An actuator lifts the scrubbing deck of a floor cleaner, and at each of its two ends a pair of these lugs holds its pin, one pair on the frame and one on the deck. The pin is 10 thick, its axis stands 26 off the steel plate that the lug is fixed to, the eye between the lugs has a radius of 12, and the pull or push of up to 3,000 N per pair swings between about 28° and 44° from the plate as the deck moves. They get wet with detergent, and 1,600 are needed a year.

Each lug takes half the load, 1,500 N. A flat piece of S235, 5 thick, is laser-cut with its hole, welded on edge to the plate and powder-coated with it.

At 28° most of the force lies along the plate: 1,500 × cos 28° = 1,324 N, 26 above the weld. On a foot 40 wide this bends the lug with 1,324 × 26 / (5 × 40² / 6) = 26 MPa. The foot is wider than the top for that reason. The pin presses on its hole with 1,500 / (10 × 5) = 30 MPa, low enough for a joint that turns less than 20°.

The hole is 10.3, so that two lugs welded by hand still let the pin through. Above it the top is rounded and leaves 8.8 of steel.

CAD program (CadQuery, mm):

```python
"""Jack lug."""

import cadquery as cq

LUG_T = 5
JACK_LUG_HEIGHT = 26

result = (
    cq.Workplane("XZ")
    .polyline([
        (20, 0),
        (14, JACK_LUG_HEIGHT + 14),
        (-14, JACK_LUG_HEIGHT + 14),
        (-20, 0),
    ])
    .close()
    .extrude(LUG_T / 2, both=True)
    .edges("|Y")
    .edges(">Z")
    .fillet(13)
    .faces("<Y")
    .workplane(origin=(0, 0, JACK_LUG_HEIGHT))
    .hole(10.3)
)
```
